- A motor's tail stands up through the roof of a robot arm. This cover keeps dust and fingers off it.
- Datum: motor axis at the arm's flat top; x along the arm.
- To be covered: a round hatch of 80 mm, and a resolver housing 41 across that ends 19.5 above the arm.
- A 3 mm lead leaves that housing 15.3 above the arm, and turns down 38 ahead of the axis at the furthest.
- M3 threads through the 10 mm roof, on a 71 mm square about the axis.
- Room: 45 to each side, and 62 ahead, where a connector plate begins.
- Dry air to 40 °C, and a warm motor below; no load but handling.
- 1,200 a year. Taken off whenever the motor is serviced.

The height follows from the motor: 19.5 mm of housing, 0.5 mm of air and a 2 mm wall make 22 mm. The round part is 85 mm across, so its 81 mm inside spans the 80 mm hatch and clears the lead at 38 mm.

The screws sit at 50.2 mm from the axis, outside that circle, so the cap gets an 86 mm square flange, 4.5 mm high. It is hollow like the rest, with a 9 mm boss round each screw. The M3 screws bear 2.5 mm up, and an 8 mm screw then takes 5.5 mm of thread.

It is moulded in ABS, coloured through, so it needs no paint. Everything draws straight up with 1° of draft. A 4 mm radius rounds the top edge.

The model, in CadQuery:

```python
"""Elbow cap."""

import cadquery as cq

CLEAR = {3: 3.4, 4: 4.5, 5: 5.5, 6: 6.6, 10: 11}
COUNTERBORE = {3: 6.2, 4: 8, 5: 9.5, 6: 11}
DRAFT = 1.0

flange = 86
corner = 8
plate = 4.5
d = 85
height = 22
edge = 4
wall = 2
pitch = 71
seat = 2.5
boss = 9


def rounded_plate(size, corner, thickness):
    """A square plate with rounded corners and draft."""
    outline = cq.Sketch().rect(size, size).vertices().fillet(corner)
    return cq.Workplane("XY").placeSketch(outline).extrude(thickness, taper=DRAFT)


def screw_pins(pitch, seat, top):
    """Counterbored M3 holes along z, with draft."""
    shanks = (
        cq.Workplane("XY")
        .rarray(pitch, pitch, 2, 2)
        .circle(CLEAR[3] / 2)
        .extrude(seat, taper=-DRAFT)
    )
    heads = (
        cq.Workplane("XY", origin=(0, 0, seat))
        .rarray(pitch, pitch, 2, 2)
        .circle(COUNTERBORE[3] / 2)
        .extrude(top - seat, taper=-DRAFT)
    )
    return shanks.union(heads)


def crock(d, height, edge):
    """A round body with draft and a rounded top edge."""
    return (
        cq.Workplane("XY")
        .circle(d / 2)
        .extrude(height, taper=DRAFT)
        .faces(">Z")
        .edges()
        .fillet(edge)
    )


skin = rounded_plate(flange, corner, plate).union(crock(d, height, edge))

bosses = (
    cq.Workplane("XY")
    .rarray(pitch, pitch, 2, 2)
    .circle(boss / 2)
    .extrude(plate, taper=-DRAFT)
)
room = (
    rounded_plate(flange - 2 * wall, corner - wall, plate - wall)
    .cut(bosses)
    .union(crock(d - 2 * wall, height - wall, edge - wall))
)

holes = screw_pins(pitch, seat, plate + 1)

result = skin.cut(room).cut(holes)
```
